- Locks a gear motor's shaft into the hollow end of a driven shaft.
- The driven shaft is 12 mm outside with an 8 mm socket. A 4.2 mm cross hole passes through one wall, 5.5 mm from its end.
- The motor's shaft is 8 mm with a flat 3 mm from the axis, facing that hole.
- A screw through the hole must bear on the flat and come out by hand tool.
- Along the shaft there is 12 mm between a frame wall and a cam; the hole lies 6.5 mm from the wall and 5.5 mm from the cam.
- Torque: 3.5 N m rated, 7 N m at peak, in both directions, at up to 8 rpm.
- Washed area.
- 800 needed yearly.

The socket leaves only 2 mm of wall, too little for a thread that must hold a set screw against reversing torque. A ring round the shaft supplies it.

With 22 mm outside and a 12 mm reamed bore, the ring gives an M6 screw 5 mm of thread. An 8 mm screw then reaches from the ring's surface, 11 mm from the axis, to the flat at 3 mm, so nothing stands out to catch.

An M4 would be too small for the peak torque. Its flat point is 2.5 mm across, so the motor's flat would push on it at most 1.25 mm off centre: 7 N m would make 5600 N, or 1140 MPa on the point. Friction of 0.15 at the flat and the socket would bring that down only to about 620 MPa, and stainless steel yields near 450 MPa. The point would be crushed and the joint work loose as the torque reverses.

The thread is therefore M6, for a stainless ISO 4026 M6 x 8 screw, and 1.5 mm of ring remains on each side of it. By the same sum its 4 mm point sees 280 MPa even without friction, but that spreads an off-centre push over the whole point. Set-screw tables are the surer check. They let a hardened 1/4 inch screw, the nearest to M6, hold about 4400 N at the shaft's surface when tightened to 9.8 N m. The stainless one takes 4.5 N m, and so holds about 2000 N; the peak asks 1750 N on the 8 mm shaft, and the rated torque half of that.

The driven shaft's designer is asked to open its cross hole from 4.2 to 6.2 mm, to pass this screw. That leaves 2.4 mm between the hole and the shaft's end.

The ring is 9 mm long with its thread in the middle. That leaves 2 mm to the wall and 1 mm to the cam. One outer edge has a 0.5 mm chamfer.

It is turned from 303 bar, which cuts cleanly and stands washing. Bore, rim and one face come in one clamping, then it is parted off and tapped.

The part in FreeCAD (millimetres):

```python
"""Collar."""

import FreeCAD as App
import Part
from FreeCAD import Vector

SHAFT_D = 12

collar = Part.makeCylinder(22 / 2, 8.5, Vector(0, 0, -4.5))
collar = collar.fuse(Part.makeCone(22 / 2, 21 / 2, 0.5, Vector(0, 0, 4))).removeSplitter()
collar = collar.cut(Part.makeCylinder(SHAFT_D / 2, 11, Vector(0, 0, -5.5)))
collar = collar.cut(Part.makeCylinder(6 / 2, 12, Vector(0, 0, 0), Vector(1, 0, 0)))  # tapped M6; the peak torque would crush an M4's point

result = collar
Part.show(result)
```
